- Passes the thumb's push from a pipette's ejector button down to the sleeve that strips the tip. Stroke 5 mm, up to 20 N.
- Heights, in mm, from the sleeve's floor, on which the link pushes, at rest.
- Sleeve: two sprung prongs 2.1 apart, with beads 1.39 apart at 7.75 to 8.3. They lift the sleeve back, and let go when it is pulled off by hand, at about 18 N. The link must stay in the button then.
- Guides: Ø2.25 holes in two frame shelves, at 19.0 to 21.4 and 56.6 to 59.0.
- Return spring: bore 2.4, from 59.0 to the button's boss at 83.0; 2.8 N at rest. The link must stop its upward push at the lower shelf.
- Button: Ø2.1 entry, then a Ø1.68 blind bore from 88 to 97.
- Room: Ø5.4 below the lower shelf, Ø3.1 between the shelves.
- Goes in from below; spring and button follow from above.
- Wiped with ethanol nearby; 4 to 40 °C.
- 20,000 a year.

The link has to run in a Ø3.1 channel and still push with 20 N, which points to a plain steel wire. At Ø2 it runs in the guides with 0.25 mm of play. Its longest free length, 35 mm between the shelves, would buckle only at π² × 193,000 × 0.785 / 35² = 1,200 N.

- A Ø3.6 collar, 1.2 mm thick, meets the lower shelf from beneath and holds the spring's 2.8 N. Everything above it passes the Ø2.25 holes, so the link can go in from below.
- The groove is Ø1.35 and 1.1 mm wide. Sloped flanks let the beads ride out when the sleeve is pulled. The push goes through the end face, and stresses the neck to 20 / 1.43 = 14 MPa.
- The top 9 mm are thinner, for a press in the button's bore, and the end lands on the bore's floor. Smooth at Ø1.7, they would have a press of only 0.02 mm, less than a moulded bore varies by, so some links would slip out under the 18 N that frees the sleeve. So this end has a rolled knurl of 14 rings, as on a ring-shank nail, with their steep sides against the pull. It is Ø1.8 over its crests, which still passes the Ø2.25 holes. Even in a bore 0.05 mm too wide, each ring bears on π/4 × (1.8² - 1.73²) = 0.19 mm² of the plastic, and 18 N presses on it with 18 / (14 × 0.19) = 7 MPa, which is little for a moulded button.

Stainless 304 wire is cold headed. The collar takes 3.9 mm of wire, under two diameters. The groove is then turned, and the knurl rolled.

The model, in CadQuery:

```python
"""Ejector link."""

import cadquery as cq

SLEEVE_TOP_Z = 114
LINK_D = 2
LINK_Z = SLEEVE_TOP_Z
LINK_TOP_Z = 211
LINK_KNURL = 9
GROOVE_AT = 7.7
GROOVE_W = 1.1
GROOVE_D = 1.35
GROOVE_FLANK = 0.25
LOW_SHELF_Z = 133
KNURL_D = 1.7  # before rolling, which raises the crests as far as it sinks the roots
KNURL_CREST_D = 1.8
KNURL_PITCH = 0.6
KNURL_RINGS = 14

r, neck, end, collar, top = LINK_D / 2, GROOVE_D / 2, KNURL_D / 2, LOW_SHELF_Z - LINK_Z, LINK_TOP_Z - LINK_Z
groove = [(r, GROOVE_AT - GROOVE_FLANK), (neck, GROOVE_AT), (neck, GROOVE_AT + GROOVE_W), (r, GROOVE_AT + GROOVE_W + GROOVE_FLANK)]

# Rings that grip the button's bore, steep on their lower side, against the pull.
crest, foot = KNURL_CREST_D / 2, top - LINK_KNURL
knurl = [point for k in range(KNURL_RINGS) for point in ((2 * end - crest, foot + k * KNURL_PITCH), (crest, foot + k * KNURL_PITCH + 0.1))]

# Half section of a round piece, from (radius, height) points.
link = (
    cq.Workplane("XZ")
    .polyline([(0, 0), (r - 0.2, 0), (r, 0.4), *groove, (r, collar - 1.2), (1.8, collar - 1.2), (1.8, collar), (r, collar),
               (r, top - LINK_KNURL - 0.4), *knurl, (end, top - 0.4), (end - 0.2, top), (0, top)])
    .close()
    .revolve(360, (0, 0), (0, 1))
)

result = link
```
